This part joins a 20 kg spacecraft to its launcher until a clamp band lets go. Datum: the mating plane and the launch axis.

Launcher side: the band's jaws grip a lip of 239 mm diameter, 3.5 mm high at its rim, on a 15° flank, and need free depth behind it down to 230 mm diameter. The adapter has a 215 mm spigot, 2.5 mm high, with a round-ended 6 mm key at 30° that reaches out to 113 mm radius.

Spacecraft side: its underside lies 52 mm above the datum. Twelve M5 screws on a 225 mm circle, at 15° and every 30°, enter by 9.2 mm. Holes for 4 mm dowels, 16 mm deep, wait at 30° and 205° on the same circle.

The centre of mass is 258 mm up. Launch gives 15 g in any direction. One a year.

Sideways, 20 kg at 15 g is 2,940 N, or 759 N·m at the mating plane. The 7 mm barrel between 211 and 225 mm takes that at about 3 MPa. The hard duty is the band's grip on a narrow lip, so I choose 7075-T6, turned from a forged ring. The whole launcher side is cut in one chucking, which keeps lip, flank and centring step true to each other. Step and keyway are 3 mm deep. At 2.5 mm, exactly the spigot's height, the spigot could touch bottom before the lip's face is down on the adapter; 3 mm leaves 0.5 mm free above it. Over the keyway's outer end the lip is still about 2 mm thick.

The lip thickens along its flank from 3.5 to 5.4 mm and runs into the barrel with a 2 mm blend. Above it the barrel stays at 225 mm for over 30 mm, free for the jaws.

The upper flange is 15 mm thick. Its M5 threads are 10.5 mm deep, more than the screws' 9.2, and the drill stops 2 mm short of breaking through. The worst screw sees about 900 N. The dowels are pressed 8 mm into the flange. As they are not opposite each other, the keyway can't end up turned round. Bolt circle and keyway are milled afterwards.

The part in CadQuery (millimetres):

```python
"""Separation ring."""

import math
import cadquery as cq

PITCH = {2: 0.4, 3: 0.5, 4: 0.7, 5: 0.8, 6: 1, 8: 1.25}
RING_H, LIP_D, BARREL_D = 52, 239, 225
LIP_H, LIP_FLANK = 3.5, 15
LIP_BLEND = 2
CENTRING, KEYWAY, KEYWAY_ANGLE = (215, 3), (6, 111), 30  # for the adapter's spigot, 2.5 high, and its key, which lets the ring on one way only
RING_FLANGE_H, RING_BORE, FLANGE_BORE = 15, 211, 205
BOLT_CIRCLE, BOLT_THREAD = 225, 10.5
DOWEL_D = 4
DOWEL_DEPTH = 8
PRESS = 0.01
DOWEL_ANGLES = (30, 205)  # not opposite, so that the ring and its keyway go on one way only


def turned(point, angle):
    a = math.radians(angle)
    return (point[0] * math.cos(a) - point[1] * math.sin(a), point[0] * math.sin(a) + point[1] * math.cos(a))


RING_BOLTS = [turned((BOLT_CIRCLE / 2, 0), 15 + 30 * k) for k in range(12)]
DOWELS = [turned((BOLT_CIRCLE / 2, 0), a) for a in DOWEL_ANGLES]


def core(d):
    return round(d - PITCH[d] + 0.01, 1)


def core_depth(d, thread):
    """A blind hole is drilled three pitches deeper than its thread."""
    return thread + 3 * PITCH[d]


def tapped(body, points, d, thread):
    body = topside(body, points).hole(d, thread)
    return topside(body, points).hole(core(d), core_depth(d, thread))


def topside(body, points):
    return body.faces(">Z").workplane(origin=(0, 0, 0)).pushPoints(points)


def keyway():
    width, end = KEYWAY
    return cq.Workplane("XY").center(*turned((end - width, 0), KEYWAY_ANGLE)).slot2D(3 * width, width, KEYWAY_ANGLE)


lip, barrel, under = LIP_D / 2, BARREL_D / 2, RING_H - RING_FLANGE_H
centring, step = CENTRING[0] / 2, CENTRING[1]
root = LIP_H + (lip - barrel) * math.tan(math.radians(LIP_FLANK))
profile = (
    cq.Sketch()
    .polygon([(centring, 0), (lip, 0), (lip, LIP_H), (barrel, root), (barrel, under), (lip, under), (lip, RING_H), (FLANGE_BORE / 2, RING_H), (FLANGE_BORE / 2, under), (RING_BORE / 2, under), (RING_BORE / 2, step), (centring, step), (centring, 0)])
    .vertices("<Y or >Y")
    .chamfer(0.5)
    .reset()
    .vertices(cq.selectors.NearestToPointSelector((barrel, root, 0)))
    .fillet(LIP_BLEND)
    .reset()
)
part = cq.Workplane("XZ").placeSketch(profile).revolve(360, (0, 0, 0), (0, 1, 0))
part = part.cut(keyway().extrude(step))
part = tapped(part, RING_BOLTS, 5, BOLT_THREAD)
part = topside(part, DOWELS).hole(DOWEL_D - PRESS, DOWEL_DEPTH)
part = topside(part, DOWELS).hole(DOWEL_D - 0.2, DOWEL_DEPTH + 1.5)

result = part
```
